- Job: hold the lower rim of a service robot's plastic cowl to the chassis at the left front corner. 20 a year, indoors, with knocks from feet.
- Datum: floor, under the robot's centre; x rearward, y to the right, z up.
- Chassis underside: z = 110, with screw holes of 4.5 at (-241, -182) and (-208, -238).
- Cowl: 3 thick, lower edge at z = 92. Its outside runs through (-265, -155), (-276, -213), (-251, -255) at z = 80 and through (-261, -154), (-272, -209), (-247, -250) at z = 135. Screws of 3.5 enter it at (-238, -259, 102) and (-268, -172, 102).
- A bumper bracket, 36 wide, hangs from the chassis here. Its outer face is centred on (-251, -229) and looks 27° left of straight ahead. It reaches 44 back from that face.
- Behind it lies a caster plate, 60 square, centred on (-195, -175) and square to the bracket.

The rail has to fill an odd space: a doubly curved cowl outside, a flat chassis above, and a bracket in the middle. At 20 a year I print it in resin, which gives the curve without a tool.

It is 17 high, from the chassis down to z = 93, so it stays 1 above the cowl's edge. The outer face follows the cowl's inside with a gap of 0.05, so the screws pull the thin ABS onto a full bed and don't dent it.

The rail wraps round the bracket with 0.5 of play on each side and passes in front of it. One piece therefore backs the whole corner. Its inner edge stops 1.6 short of the caster plate.

All four screws are tapping screws of 3.5 in pilot holes of 2.8. The two for the chassis go right through. The two for the cowl are 15 deep from the cowl's outside, near the middle of the rail's height.

CAD program (FreeCAD, mm):

```python
"""Left toe rail. Carries the cowl's rim under the chassis"""

import math
import FreeCAD as App
import Part
from FreeCAD import Vector

FORMED_WALL = 3
PILOT = 2.8
FAR = 500
COWL_ROWS = {
    80: [(-229, 0), (-231, 50), (-244, 100), (-265, 155), (-276, 213), (-251, 255), (-170, 265), (-40, 255), (120, 244), (245, 261), (316, 239), (336, 170), (329, 100), (336, 50), (339, 0)],
    135: [(-226, 0), (-226, 48), (-238, 98), (-261, 154), (-272, 209), (-247, 250), (-168, 260), (-40, 250), (120, 239), (243, 255), (311, 233), (330, 168), (324, 104), (332, 55), (335, 0)],
    180: [(-224, 0), (-219, 44), (-222, 92), (-251, 146), (-264, 198), (-238, 236), (-162, 244), (-38, 229), (112, 219), (226, 233), (291, 214), (306, 158), (308, 106), (327, 58), (332, 0)],
    215: [(-222, 0), (-213, 42), (-205, 86), (-232, 135), (-243, 180), (-218, 213), (-150, 220), (-36, 203), (102, 198), (205, 210), (266, 194), (281, 146), (290, 102), (321, 58), (329, 0)],
    250: [(-220, 0), (-208, 40), (-187, 78), (-198, 118), (-202, 152), (-181, 181), (-128, 190), (-32, 180), (90, 179), (181, 186), (238, 172), (253, 132), (265, 94), (304, 54), (316, 0)],
    285: [(-216, 0), (-203, 38), (-175, 70), (-176, 102), (-173, 132), (-153, 158), (-108, 168), (-28, 164), (78, 164), (157, 166), (209, 152), (225, 118), (230, 82), (238, 44), (241, 0)],
    320: [(-208, 0), (-194, 35), (-168, 62), (-168, 94), (-162, 123), (-141, 148), (-98, 159), (-25, 157), (66, 155), (134, 152), (181, 137), (197, 107), (202, 72), (204, 36), (205, 0)],
    355: [(-168, 0), (-160, 30), (-160, 58), (-166, 90), (-159, 120), (-138, 145), (-96, 156), (-25, 154), (55, 150), (112, 143), (153, 126), (171, 98), (176, 66), (178, 33), (178, 0)],
    395: [(-140, 0), (-143, 28), (-157, 56), (-163, 88), (-156, 118), (-136, 143), (-94, 154), (-25, 152), (42, 146), (88, 135), (122, 115), (139, 89), (145, 60), (147, 30), (147, 0)],
    435: [(-137, 0), (-141, 28), (-155, 56), (-161, 87), (-154, 117), (-134, 141), (-93, 152), (-25, 150), (32, 143), (72, 130), (100, 109), (114, 84), (120, 57), (122, 29), (122, 0)],
    550: [(-131, 0), (-135, 28), (-149, 55), (-155, 85), (-148, 114), (-130, 136), (-91, 146), (-25, 144), (30, 137), (68, 124), (95, 105), (108, 82), (114, 56), (116, 29), (116, 0)],
}
RAIL_BOTTOM = 93
ROOM = (-290, -194, 150, 280)  # x0, x1, y0, y1
FEET = [(-241, 182), (-208, 238)]  # screws into the chassis
SPOTS = [(-238, 259, 102), (-268, 172, 102)]  # screws through the cowl
SKIRT_WALL = 6
SKIRT_END = [(-289, 208), (-266, 254)]  # the front skirt's last stretch
SKIRT_MOUNT = 0.69
BRACKET_THICK, BRACKET_WIDTH, BRACKET_REACH = 4.76, 36, 44
LUG_THICK = 10
GUIDE_LENGTH = 16  # shoulder screw
SKIRT_GAP = LUG_THICK + GUIDE_LENGTH - BRACKET_THICK
CHASSIS_Z = 110


def block(x0, x1, y0, y1, z0, z1):
    return Part.makeBox(x1 - x0, y1 - y0, z1 - z0, Vector(x0, y0, z0))


def eased(rows):
    """The rows with two handles between each pair, on curves that never overshoot them."""
    steps = [math.hypot(b[0] - a[0], max(abs(v - u) for u, v in zip(a[1:], b[1:]))) for a, b in zip(rows, rows[1:])]
    rates = [[(v - u) / h for u, v in zip(a, b)] for a, b, h in zip(rows, rows[1:], steps)]
    blend = lambda p, q, h, k: math.copysign(min(abs(p * k + q * h) / (h + k), 2 * abs(p), 2 * abs(q)), p) if p * q > 0 else 0
    slopes = [rates[0], *([blend(p, q, h, k) for p, q in zip(a, b)] for a, b, h, k in zip(rates, rates[1:], steps, steps[1:])), rates[-1]]
    out = []
    for a, b, p, q, h in zip(rows, rows[1:], slopes, slopes[1:], steps):
        out += [a, [u + s * h / 3 for u, s in zip(a, p)], [u - s * h / 3 for u, s in zip(b, q)]]
    return out + [rows[-1]]


def cowl_section(z, *sizes):
    half = [complex(x, -y) for x, y in zip(sizes[::2], sizes[1::2])]
    ring = half + [p.conjugate() for p in half[-2:0:-1]]
    n = len(ring)
    ways = [(ring[(k + 1) % n] - ring[k - 1]) * 2 / 3 - (ring[(k + 2) % n] - ring[k - 2]) / 12 for k in range(n)]
    return [Vector(p.real, p.imag, z) for k in range(n) for p in (ring[k], ring[k] + ways[k] / 3, ring[(k + 1) % n] - ways[(k + 1) % n] / 3)]


def bezier_face(rows):
    surface = Part.BezierSurface()
    surface.increase(3, 3)
    for i, row in enumerate(rows, 1):
        for k, p in enumerate(row, 1):
            surface.setPole(i, k, p)
    return surface.toShape()


def bezier_edge(poles):
    curve = Part.BezierCurve()
    curve.setPoles(poles)
    return curve.toShape()


def body(net, inset=0):
    """The solid through a body's sections, smaller all round by inset."""
    rings = []
    n = len(net[0])
    for i, ring in enumerate(net):
        below, above = net[max(i - 1, 0)], net[min(i + 1, len(net) - 1)]
        ring = [p - (ring[(k + 1) % n] - ring[k - 1]).cross(above[k] - below[k]).normalize() * inset for k, p in enumerate(ring)]
        if i in (0, len(net) - 1):
            level = sum(p.z for p in ring) / n
            ring = [Vector(p.x, p.y, level) for p in ring]
        rings.append(ring + ring[:1])
    sides = [bezier_face([r[k : k + 4] for r in rings[i : i + 4]]) for i in range(0, len(rings) - 1, 3) for k in range(0, n, 3)]
    ends = [Part.Face(Part.Wire([bezier_edge(r[k : k + 4]) for k in range(0, n, 3)])) for r in (rings[0], rings[-1])]
    skin = Part.makeCompound(sides + ends)
    skin.sewShape()
    return Part.Solid(skin.Shells[0])


def on_skin(sections, x, y, z):
    """The point on a body's surface nearest to x, y, z, and the outward normal there."""
    net = [[(complex(p.x, p.y), p.z) for p in ring + ring[:1]] for ring in sections]
    weights = lambda t: ((1 - t) ** 3, 3 * t * (1 - t) ** 2, 3 * t * t * (1 - t), t**3)
    around, along = len(net[0]) // 3, len(net) // 3

    def at(u, v):
        u, v = u % around, min(max(v, 0), along - 1e-9)
        terms = [(a * b, net[3 * int(v) + i][3 * int(u) + k]) for i, a in enumerate(weights(v % 1)) for k, b in enumerate(weights(u % 1))]
        flat = sum(w * p[0] for w, p in terms)
        return flat.real, flat.imag, sum(w * p[1] for w, p in terms)

    miss = lambda uv: math.dist(at(*uv), (x, y, z))
    u, v = min(((i / 2, k + 0.5) for i in range(2 * around) for k in range(along)), key=miss)
    for step in (0.5 * 0.7**k for k in range(20)):
        u, v = min(((u + i * step, v + k * step) for i in (-1, 0, 1) for k in (-1, 0, 1)), key=miss)
    spot = Vector(*at(u, v))
    normal = (Vector(*at(u + 1e-3, v)) - spot).cross(Vector(*at(u, v + 1e-3)) - spot).normalize()
    return spot, normal


def skirt_mount():
    """Placement under the chassis for the front skirt's last bracket; x points outward."""
    a, b = (Vector(x, y, 0) for x, y in SKIRT_END)
    spot = a + (b - a) * SKIRT_MOUNT
    out = Vector(0, 0, 1).cross(b - a).normalize()
    origin = spot - out * (SKIRT_WALL / 2 + SKIRT_GAP) + Vector(0, 0, CHASSIS_Z)
    return App.Placement(origin, App.Rotation(Vector(1, 0, 0), out))


cowl = [cowl_section(*r) for r in eased([(z, *(v for p in half for v in p)) for z, half in COWL_ROWS.items()])]

piece = block(*ROOM, RAIL_BOTTOM, CHASSIS_Z)

# it lies round the toe's bumper bracket
toe = skirt_mount().toMatrix()
piece = piece.cut([
    block(-BRACKET_REACH, 0.5, -BRACKET_WIDTH / 2 - 0.5, BRACKET_WIDTH / 2 + 0.5, -FAR, FAR).transformed(toe),
    block(-FAR, 1 - BRACKET_REACH, -FAR, FAR, -FAR, FAR).transformed(toe),
])
piece = piece.common(body(cowl, FORMED_WALL + 0.05))

holes = [Part.makeCylinder(PILOT / 2, 20, Vector(x, y, CHASSIS_Z), Vector(0, 0, -1)) for x, y in FEET]
for p in SPOTS:
    spot, normal = on_skin(cowl, *p)
    holes.append(Part.makeCylinder(PILOT / 2, 15, spot, normal * -1))
piece = piece.cut(holes)

result = piece.mirror(Vector(0, 0, 0), Vector(0, 1, 0))
Part.show(result)
```
